- Guides the top of a child's bike fork in the frame and limits its steering to 45° each way.
- Datum: top end of the head tube, which is 32 mm outside and bored 29 mm. It has a notch in its left and right sides, 6 mm wide and 12 mm deep with 2 mm corner radii.
- Steerer: 25.4 mm, turns inside with about 0.2 mm of play. Two slits, front and rear, 6 mm wide, run from its top down to 0.5 mm above the datum.
- Above, a sleeve turns with the steerer. Its hub is 29 mm across and starts 3.2 mm above the datum; the fork hangs on it when the bike is lifted.
- The sleeve has two lugs, front and rear when steering straight. Each is 45° wide, reaches a radius of 17.2 mm and hangs down to 3.5 mm above the datum. Its flange starts at 10.4 mm.
- Stop torque: 20 N m. No gap may admit a finger.
- Wet, gritty, never serviced. 60,000 a year.

Bearing, stop and finger guard go into one acetal moulding, since acetal slides well on painted steel and doesn't swell in rain.

The sleeve part is 29.2 mm outside for the 29 mm bore. Its own bore is moulded at 25.8 mm, because pressing in takes about 0.2 mm away. The steerer bears on a straight land 8 mm long.

Above the 3 mm flange, a bowl 39 mm across and 10 mm high surrounds the lugs and ends 0.4 mm under the sleeve's flange. In it stand two ribs, left and right, each 45° wide. With 45° lugs a quarter turn away, 45° of travel is left on each side.

Under each rib a key fills the head tube's notch. It ends 10 mm down, before the notch's corner radii. At 20 N m each key takes 20 / (2 x 0.01525) = 656 N. On 1.5 x 10 mm of tube edge that is 44 MPa, against about 65 for acetal. The margin is modest, so the stop needs a test.

CAD program (CadQuery, mm):

```python
"""Upper bush. A bowl with a stop rib over each of its two keys, which lie in the head tube's notches."""

import math

import cadquery as cq

LOCK = 45  # steering to each side
SOCKET_D = 25.4
SLIT_R = 2
HEAD_D = 32
HEAD_WALL = 1.5
NOTCH_W, NOTCH_L = 6, 12  # one in each side keys the upper bush
BUSH_D = 39
BOWL_H = 10
BUSH_L = 13
BUSH_LAND = 8
BUSH_FLANGE = 3
BUSH_PLAY = 0.2
LUGS, LUG_ANGLE, SLEEVE_WALL = 2, 45, 1.6  # opposite, so that bush and fork work either way round
DRAFT = 1
SEAT_DRAFT = 0.55
PRESS = 0.2


def sector(z, inner, outer, inner_y, outer_y):
    """A piece of a ring across +x, at height z; its corners lie at these distances from the x axis."""
    inner_x = math.sqrt(inner**2 - inner_y**2)
    outer_x = math.sqrt(outer**2 - outer_y**2)
    return (
        cq.Workplane("XY", origin=(0, 0, z))
        .moveTo(inner_x, -inner_y)
        .lineTo(outer_x, -outer_y)
        .threePointArc((outer, 0), (outer_x, outer_y))
        .lineTo(inner_x, inner_y)
        .threePointArc((inner, 0), (inner_x, -inner_y))
        .close()
    )


# A sleeve with a straight land, under a flange which stands clear of the steerer and its slits.
# The bore is moulded wider by what pressing it in takes away.
r = BUSH_D / 2
bore, seat = (SOCKET_D + BUSH_PLAY + PRESS) / 2, (HEAD_D + PRESS) / 2 - HEAD_WALL
part = (
    cq.Workplane("XZ")
    .polyline([
        (HEAD_D / 2 + 0.5, 0), (r - 0.2, 2), (r, BOWL_H), (r - 1.7, BOWL_H), (r - 1.9, BUSH_FLANGE),
        (bore + 0.5, BUSH_FLANGE), (bore, 0), (bore, -BUSH_LAND), (bore + 0.15, -BUSH_L),
        (seat - 0.5, -BUSH_L), (seat, -BUSH_LAND), (seat, 0),
    ])
    .close()
    .revolve(360, (0, 0, 0), (0, 1, 0))
    .edges(cq.selectors.RadiusNthSelector(-2)).fillet(4)  # under the bowl
    .edges(cq.selectors.RadiusNthSelector(-1)).fillet(1)  # the rim
)

# stop rib
inner, outer = SOCKET_D / 2 + SLEEVE_WALL + 0.6, r - 1.2
half = math.radians(360 / LUGS - 2 * LOCK - LUG_ANGLE) / 2
rib = sector(BUSH_FLANGE, inner, outer, inner * math.sin(half), outer * math.sin(half)).extrude(
    BOWL_H - BUSH_FLANGE - 0.4, taper=DRAFT
)

# key, narrower all round at its lower end
key_inner, key_outer, key_y = HEAD_D / 2 - HEAD_WALL - 0.8, HEAD_D / 2, (NOTCH_W - 0.15) / 2
inset = (NOTCH_L - SLIT_R + 0.5) * math.tan(math.radians(SEAT_DRAFT))
key_top = sector(0.5, key_inner, key_outer, key_y, key_y).val()
key_end = sector(SLIT_R - NOTCH_L, key_inner + inset, key_outer - inset, key_y - inset, key_y - inset).val()
key = cq.Workplane(obj=cq.Solid.makeLoft([key_top, key_end], True))

for i in range(LUGS):
    for piece in (rib, key):
        part = part.union(piece.rotate((0, 0, 0), (0, 0, 1), i * 360 / LUGS))

result = part
```
